- Job: the measuring body of a single-use 50 mL pipette. The liquid level is read through its wall.
- Datum: the end face where the tip seats.
- Tip and mouthpiece, both clear medical polystyrene: each enters one end with a spigot 2 mm long and 22.7 mm across, which needs 0.3 mm of interference. Each has a stop land from 23.7 to 24.5 mm across. Joints must be airtight, without adhesive.
- The tip holds 4.5 mL up to a plane 2 mm inside the datum.
- Scale: every millilitre from 5 to 60 mL, within 2% at 50 mL, then at least 20 mm for fingers.
- Room: a 27 mm vessel mouth; 195 mm of length.
- Mass: at most 15.5 g.
- Loads: 0.4 bar inside; 5 N sideways, 39 mm outside the datum, with the far end held.
- Water, media and buffers, -20 to +50 °C, gamma sterilised.
- 2,000,000 a year.

The volume is read from length, so the bore has to be constant. A moulded tube would need draft; an extruded one doesn't. Medical polystyrene is clear and fuses with the end pieces.

The spigots less their interference give a 22.4 mm bore, so a millilitre takes 2.54 mm. The bore is held to 0.1 mm, which is 0.9% of the volume. The outside is 24.5 mm, flush with the lands, and leaves a 1.05 mm wall. Mass is 77.4 mm² × 168 mm × 1.05 g/cm³ = 13.6 g. The knock bends the far end by 5 N × 207 mm / 435 mm³ = 2.4 MPa, which is little.

Lines are placed from the tip's 4.5 mL: 5 mL at about 3 mm from the datum, 60 mL at 143 mm. A length of 168 mm leaves 25 mm for the fingers. The scale is screen-printed on the smooth tube; the program's grooves, at most 0.08 mm deep, only show where the ink goes and are not to be cut. Every fifth line is 0.5 mm wide and the others 0.3 mm; the fifth lines also run further round, 240° against 170° up to 50 mL.

The part in CadQuery (millimetres):

```python
"""Barrel."""

import cadquery as cq
from math import cos, pi, radians, sin, tan

BARREL_D = 24.5
BARREL_L = 168
BORE = 22.4  # held to 0.1, which is 0.9% of the volume
R = BARREL_D / 2
WALL = R - BORE / 2
SPIGOT_L = 2
SPIGOT_IN = BORE / 2 - 0.6
THROAT_R = SPIGOT_IN + 0.1  # draft inside the spigot, which then flares to its lip
LIP_R = BORE / 2 - 0.15  # enters the cold bore and centres the moulding
LEAD_L = 0.5  # from the lip to the full spigot; the first melt fills this lead-in
TIP_L = 39
OUTLET_D = 3
NOZZLE_D = 5.3
NOZZLE_L = 6
NOZZLE_ANGLE = 1
CONE_L = 27.5
CONE_ANGLE = 12
SHOULDER_ANGLE = 60
SHOULDER_R = 1.5
FIRST_ML, NOMINAL_ML, LAST_ML = 5, 50, 60
ML_PITCH = 1000 / (pi * BORE**2 / 4)
LINE_FLANK = 35
LINES = {  # width, and the angles from the barrel's +Z toward its +Y between which the line runs
    "5 mL": (0.5, -120, 120),
    "1 mL": (0.3, -85, 85),
    "negative 5 mL": (0.5, -85, 45),
    "negative 1 mL": (0.3, -45, 45),
}
CONE_X = NOZZLE_L + CONE_L
NOZZLE_R = NOZZLE_D / 2 + NOZZLE_L * tan(radians(NOZZLE_ANGLE))
CONE_R = NOZZLE_R + CONE_L * tan(radians(CONE_ANGLE))


def shoulder(wall, radius):
    """Where the tip's shoulder leaves the cone and where it reaches radius, at wall under the outside."""
    mean, half = radians(SHOULDER_ANGLE + CONE_ANGLE) / 2, radians(SHOULDER_ANGLE - CONE_ANGLE) / 2
    x, r = CONE_X + wall * sin(mean) / cos(half), CONE_R - wall * cos(mean) / cos(half)
    return (x, r), (x + (radius - r) / tan(radians(SHOULDER_ANGLE)), radius)


def tip_room():
    """What the tip holds, up to its lip; from there every face slopes to the outlet."""
    end = TIP_L + SPIGOT_L
    neck = (NOZZLE_L, NOZZLE_R - WALL / cos(radians(CONE_ANGLE)))
    foot, rim = shoulder(WALL, SPIGOT_IN)
    section = (
        cq.Sketch()
        .polygon([(0, 0), (end, 0), (end, LIP_R), (end - LEAD_L, THROAT_R), rim, foot, neck, (0, OUTLET_D / 2), (0, 0)])
        .vertices(cq.selectors.NearestToPointSelector((*foot, 0)))
        .fillet(SHOULDER_R + WALL)
        .reset()
        .vertices(cq.selectors.NearestToPointSelector((*rim, 0)))
        .fillet(SHOULDER_R / 2)
        .reset()
    )
    return cq.Workplane("XY").placeSketch(section).revolve(360, (0, 0, 0), (1, 0, 0))


def graduation():
    """Each line's place on the barrel and its kind, worked out from the room below it."""
    tip_ml = tip_room().val().Volume() / 1000
    return [(SPIGOT_L + (ml - tip_ml) * ML_PITCH, ("negative " if ml > NOMINAL_ML else "") + ("1 mL" if ml % 5 else "5 mL"))
            for ml in range(FIRST_ML, LAST_ML + 1)]


lines = graduation()
outside = [(0, R), *[(x, R) for x, _ in lines], (BARREL_L, R)]
barrel = (  # the outside keeps one face to each millilitre
    cq.Workplane("XY")
    .polyline([*outside, (BARREL_L, BORE / 2), (0, BORE / 2)])
    .close()
    .revolve(360, (0, 0, 0), (1, 0, 0), clean=False)
)
for kind, (width, start, end) in LINES.items():
    radius = width / 2 / sin(radians(LINE_FLANK))
    grooves = (
        cq.Workplane("XY")
        .transformed(rotate=(90 - end, 0, 0))
        .pushPoints([(x, R + radius * cos(radians(LINE_FLANK))) for x, k in lines if k == kind])
        .circle(radius)
        .revolve(end - start, (0, 0, 0), (1, 0, 0), combine=False, clean=False)
    )
    barrel = barrel.cut(grooves, clean=False)

result = barrel
```
